The part closes the turning bell of a drone's outrunner motor and carries the propeller. Heights are from the upper bearing's inner ring, 27 mm outside, which the part must clamp. The shaft is 20 mm, ends at 27 mm and has a 5 × 5 × 20 mm key, 2 mm proud, centred at 14 mm; an M8 screw with a 23 mm washer pulls the part down. The magnet ring, 168 mm bore and 172 mm outside, ends at 17 mm. Fixed windings between 129 and 153 mm diameter reach 10 mm. The fixed motor base inside them reaches 5 mm; its 42 mm bearing bore holds a circlip, 36 mm inside, that reaches 2 mm.

The propeller hub sits on top with a 30 mm pilot bore, 7.5 mm deep, and four M6 screws on a 24 × 48 mm rectangle. The motor's own fixing screws, which take a 5 mm key, lie below on a 67 mm circle and must be reachable with the part in place. It turns at up to 2,070 rpm with 42 N m and about 450 N of thrust, in rain and spray, and the windings need air. 1,600 a year.

Concentricity decides this one: shaft, magnet ring and propeller pilot must share an axis. I turn it from 6061-T6, then mill the holes and broach the keyway.

A central boss, narrowed to 27 mm at its foot, lands on the bearing's inner ring. It ends 1 mm above the shaft, so the screw clamps the boss and not the shaft's end. The 42 N m runs from the magnet ring through this part straight into the propeller hub, not through the shaft. The key only turns the shaft along with the part, against the drag of the bearings; even 1 N m of drag would press on the boss with only about 3 MPa.

The magnet ring is bonded over a 5 mm long spigot. From there to the hub the web is only 3 to 4.5 mm thick, which saves mass and clears the windings by 6.5 mm. Six curved slots over the windings let air through. The hub is 64 mm across and 11 mm thick, enough for the four M6 threads. Two 7 mm holes on the 67 mm circle admit a key to the fixing screws as the bell is turned.

CAD program (FreeCAD, mm):

```python
"""Rotor cap. z = 0 is the motor's mounting face; the bearing's inner ring, from which the brief counts heights, ends at z = 56 (SHAFT_SEAT)."""

import FreeCAD as App
import Part
from FreeCAD import Vector
from math import cos, radians, sin

BASE_CIRCLE = 67
BELL_D = 172
BEARING_BORE = 20
INNER_RING_D = 27
BEARING_W = 12
BEARING_Z = (8, 44)
BOND_PLAY = 0.06
SHAFT_SEAT = BEARING_Z[1] + BEARING_W
KEY_W = 5
KEY_ROOF = 12.3
RING_BORE, RING_TOP, CAP_SPIGOT, CAP_UNDER, CAP_TOP = 168, 73, 68, 72.5, 77
CAP_HUB_D, CAP_HUB_Z, CAP_RECESS_D, CAP_BOSS_D, CAP_PILOT_D, CAP_PILOT_H, CAP_ACCESS_D = 64, 66, 160, 32, 30, 7, 7
VENTS, VENT_R, VENT_W, VENT_ARC = 6, 67, 13, 26
HUB_HOLES = (24, 48)
LEAD_IN = 0.4
BOTH = (1, -1)


def turned(points):
    """A body of revolution about z through (radius, z)."""
    wire = Part.makePolygon([Vector(r, 0, z) for r, z in [*points, points[0]]])
    return Part.Face(wire).revolve(Vector(0, 0, 0), Vector(0, 0, 1), 360)


def rectangle(w, h):
    return [(x * w / 2, y * h / 2) for x, y in ((1, 1), (-1, 1), (-1, -1), (1, -1))]


def polar(radius, angle, z=0):
    return Vector(radius * cos(radians(angle)), radius * sin(radians(angle)), z)


def vent(angle):
    """A round-ended slot along the vent circle, centred on an angle."""
    inner, outer = VENT_R - VENT_W / 2, VENT_R + VENT_W / 2
    start, end = angle - VENT_ARC / 2, angle + VENT_ARC / 2
    a, b = polar(inner, start, CAP_UNDER), polar(outer, start, CAP_UNDER)
    c, d = polar(outer, end, CAP_UNDER), polar(inner, end, CAP_UNDER)
    start_tip = polar(VENT_R, start, CAP_UNDER) + polar(VENT_W / 2, start - 90)
    end_tip = polar(VENT_R, end, CAP_UNDER) + polar(VENT_W / 2, end + 90)
    arcs = [
        Part.Arc(b, polar(outer, angle, CAP_UNDER), c),
        Part.Arc(c, end_tip, d),
        Part.Arc(d, polar(inner, angle, CAP_UNDER), a),
        Part.Arc(a, start_tip, b),
    ]
    face = Part.Face(Part.Wire([arc.toShape() for arc in arcs]))
    return face.extrude(Vector(0, 0, CAP_TOP - CAP_UNDER))


def rotor_cap_profiles():
    """The top from the pilot outward, the underside from the boss outward, and the bore upward. The boss clamps the bearing's inner ring."""
    pilot, spigot, high, r = CAP_PILOT_D / 2 - 0.025, (RING_BORE - BOND_PLAY) / 2, CAP_TOP + CAP_PILOT_H, BEARING_BORE / 2
    top = [(pilot - 0.5, high), (pilot, high - 0.5), (pilot, CAP_TOP), (CAP_HUB_D / 2 + 6, CAP_TOP), (BELL_D / 2 - 1.5, RING_TOP + 2.5), (BELL_D / 2, RING_TOP + 1)]
    under = [(INNER_RING_D / 2, SHAFT_SEAT), (CAP_BOSS_D / 2, SHAFT_SEAT + 2.5), (CAP_BOSS_D / 2, CAP_HUB_Z), (CAP_HUB_D / 2, CAP_HUB_Z),
             (CAP_HUB_D / 2, CAP_UNDER), (CAP_RECESS_D / 2, CAP_UNDER), (CAP_RECESS_D / 2, CAP_SPIGOT),
             (spigot - 0.5, CAP_SPIGOT), (spigot, CAP_SPIGOT + 0.8), (spigot, RING_TOP), (BELL_D / 2, RING_TOP)]
    return top, under, [(r + LEAD_IN, SHAFT_SEAT), (r, SHAFT_SEAT + LEAD_IN), (r, high)]


def make_rotor_cap():
    top, under, bore = rotor_cap_profiles()
    cap = turned([*top, *reversed(under), *bore])
    cuts = [Part.makeBox(KEY_ROOF, KEY_W, CAP_TOP + CAP_PILOT_H - SHAFT_SEAT, Vector(0, -KEY_W / 2, SHAFT_SEAT))]
    for side in BOTH:
        cuts.append(Part.makeCylinder(CAP_ACCESS_D / 2, CAP_TOP - CAP_HUB_Z, Vector(side * BASE_CIRCLE / 2, 0, CAP_HUB_Z)))  # a key reaches the motor's fixing screws, so that a motor comes off whole
    for k in range(VENTS):
        cuts.append(vent(360 * k / VENTS + 30))
    for x, y in rectangle(*HUB_HOLES):
        cuts.append(Part.makeCylinder(6 / 2, CAP_TOP - CAP_HUB_Z, Vector(x, y, CAP_HUB_Z)))
    return cap.cut(cuts)


result = make_rotor_cap()
Part.show(result)
```
